Each drone arm carries one motor above its tube and one below. Design the mount that holds one motor on the tube; a second mount closes on it from the opposite side.

Datum: tube axis under the rotor axis. The carbon tube is 50 mm outside and 46 mm inside, and ends 45 mm outboard. It is drilled 7.1 mm on each side, 36 mm inboard, to set position and roll. The motor's face lies 56 mm from the tube axis, with four M5 screws on a 40 mm square. Its 25 mm spindle stands 3 mm past that face.

Three motor leads pass outside the mount's inboard end to the motor's rim, 46 mm from the rotor axis. On some arms an 8 mm hose runs from the tube through the mount into the hollow spindle. A hand tool must reach in from the side. One motor lifts 124 N in hover and reacts up to 15 N m. Bare aluminium must not touch carbon in washing water. Quantity: 160,000 a year.

With 160,000 a year, the best saving is one casting that fits above and below. Each half therefore has two clearance holes along one side and two M5 threads along the other. Turned over about the tube, they match.

A380 is die-cast into an open box, 68 x 92 mm at the foot and 62 x 64 mm at the motor's face, with bosses under the motor's screws. Its sides are open for tools, its middle is free for the hose, and triangular windows lighten the ends.

Only two collars touch the tube, about 73 mm apart, so 15 N m becomes some 205 N at each. The half stops 1 mm short of the tube's middle plane, so the screws clamp the tube and not casting on casting. A cast peg enters the drilled hole and fixes place and roll without a jig. A clear coat over the whole machined piece separates aluminium from carbon.

The model, in FreeCAD:

```python
"""Cage half."""

import math
import FreeCAD as App
import Part
from FreeCAD import Vector

TUBE_D = 50
TUBE_BORE = 46
CAGE_H, CAGE_GAP, CAGE_FOOT, CAGE_TOP, CAGE_SCREWS = 56, 1, (34, 46), (31, 32), (15, 38)
CAGE_COLLAR = (56, 42)
MOTOR_SCREWS = 20
PEG_X, PEG_D = -36, 7  # a peg on each cage half sets its roll and place on the tube
SPINDLE_D = 25
SIGNS = (-1, 1)


def sin(a):
    return math.sin(math.radians(a))


def tan(a):
    return math.tan(math.radians(a))


def four(x, y):
    return [(a * x, b * y) for a in SIGNS for b in SIGNS]


def outline(points, z, inset=0):
    """A closed wire at height z through corners (x, y, corner radius), moved inward by inset."""
    area = sum(a[0] * b[1] - b[0] * a[1] for a, b in zip(points, [*points[1:], points[0]]))
    if area < 0:
        points = points[::-1]
    spots, runs = [Vector(p[0], p[1], z) for p in points], []
    for k, p in enumerate(points):
        a = (spots[k - 1] - spots[k]).normalize()
        b = (spots[(k + 1) % len(spots)] - spots[k]).normalize()
        half = math.degrees(a.getAngle(b)) / 2
        middle = (a + b).normalize()
        corner, r = spots[k] + middle * (inset / sin(half)), p[2] - inset
        runs.append([corner + a * (r / tan(half)), corner + middle * (r / sin(half) - r), corner + b * (r / tan(half))])
    edges = []
    for k, run in enumerate(runs):
        edges.append(Part.Arc(*run).toShape())
        edges.append(Part.LineSegment(run[-1], runs[(k + 1) % len(runs)][0]).toShape())
    return Part.Wire(edges)


def oblong(x0, x1, y0, y1, r):
    return [(x0, y0, r), (x1, y0, r), (x1, y1, r), (x0, y1, r)]


def pad(points, z0, z1, draft):
    """A solid from z0 to z1 that narrows toward z1."""
    return Part.makeLoft([outline(points, z0), outline(points, z1, abs(z1 - z0) * tan(draft))], True, True)


def boss(d, z0, z1, draft, spots=((0, 0),)):
    """Round bosses, d across at z0."""
    height = abs(z1 - z0)
    along = Vector(0, 0, math.copysign(1, z1 - z0))
    return [Part.makeCone(d / 2, d / 2 - height * tan(draft), height, Vector(x, y, z0), along) for x, y in spots]


def hole(start, along, d, depth, tap=0, tap_depth=0):
    """A drilled hole, tapped if tap is given."""
    start, along, r = Vector(*start), Vector(*along), d / 2
    straight = depth - r * tan(31)
    drill = Part.makeCylinder(r, straight + 1, start - along, along)
    drill = drill.fuse(Part.makeCone(r, 0, depth - straight, start + along * straight, along))
    if tap:
        drill = drill.fuse(Part.makeCylinder(tap / 2, tap_depth + 1, start - along, along))
    return drill


ALONG_X = App.Placement(Vector(0, 0, 0), App.Rotation(Vector(1, 1, 1), 120))  # sketch (y, z), depth x
CAGE_HOLES = [*(hole((x, y, CAGE_H), (0, 0, -1), 4.2, 16, tap=5, tap_depth=13) for x, y in four(MOTOR_SCREWS, MOTOR_SCREWS)),
              *(hole((x, y, CAGE_GAP), (0, 0, 1), 5.5, 13) if y > 0 else hole((x, y, CAGE_GAP), (0, 0, 1), 4.2, 14, tap=5, tap_depth=11)
                for x, y in four(*CAGE_SCREWS))]
CAGE_LUG = 9
CAGE_WINDOWS = [[(0, 31, 1.5), (19, 48, 1.5), (-19, 48, 1.5)], *([(s * 9, 30, 1.5), (s * 34, 12, 1.5), (s * 27, 46, 1.5)] for s in SIGNS)]


def cage_body(wall=0.0):
    foot, top = (oblong(wall - x, x - wall, 2.8 * wall - y if y > 40 else wall - y, y - 2.8 * wall if y > 40 else y - wall, 6 - wall)
                 for x, y in (CAGE_FOOT, CAGE_TOP))
    return Part.makeLoft([outline(foot, CAGE_GAP - bool(wall)), outline(top, CAGE_H - wall)], True, True)


def cage_pockets():
    return [pad(oblong(x * 2, x * 27, y * 27, y * 60, 4), CAGE_H + 1, CAGE_LUG, 1.5) for x, y in four(1, 1)]


def collar(s):
    """Half a disc around the tube, its end face leaning in by 1.5 degrees."""
    r, end = CAGE_COLLAR[0] / 2, CAGE_COLLAR[1]
    z0, z1 = CAGE_GAP, r + 2
    side = [(CAGE_TOP[0], z0), (end - z0 * tan(1.5), z0), (end - z1 * tan(1.5), z1), (CAGE_TOP[0], z1), (CAGE_TOP[0], z0)]
    face = Part.Face(Part.makePolygon([Vector(s * x, -50, z) for x, z in side]))
    return face.extrude(Vector(0, 100, 0)).common(Part.makeCylinder(r, 100, Vector(-50, 0, 0), Vector(1, 0, 0)))


raw = False

part = cage_body()
part = part.cut(cage_body(4.5))
part = part.cut(cage_pockets())
part = part.fuse(boss(12, CAGE_H - 4, CAGE_H - 10, 3, four(MOTOR_SCREWS, MOTOR_SCREWS))).removeSplitter()
part = part.fuse([collar(s) for s in SIGNS]).removeSplitter()
part = part.cut(Part.makeCylinder(TUBE_D / 2, 100, Vector(-50, 0, 0), Vector(1, 0, 0)))
part = part.fuse(boss(PEG_D + 0.1, TUBE_D / 2 + 1, TUBE_BORE / 2 + 0.1, 3, [(PEG_X, 0)])).removeSplitter()
part = part.cut(boss(SPINDLE_D + 0.7, CAGE_H + 0.5, CAGE_H - 6, 3))
for s in SIGNS:
    for window in CAGE_WINDOWS:
        part = part.cut(pad(window, s * 35, s * 25.8, 3).transformed(ALONG_X.toMatrix()))
if raw:
    part = part.cut(boss(3.7, CAGE_H + 0.5, CAGE_H - 8.5, 2.5, four(MOTOR_SCREWS, MOTOR_SCREWS)))
else:
    part = part.cut(CAGE_HOLES)

result = part.removeSplitter()
Part.show(result)
```
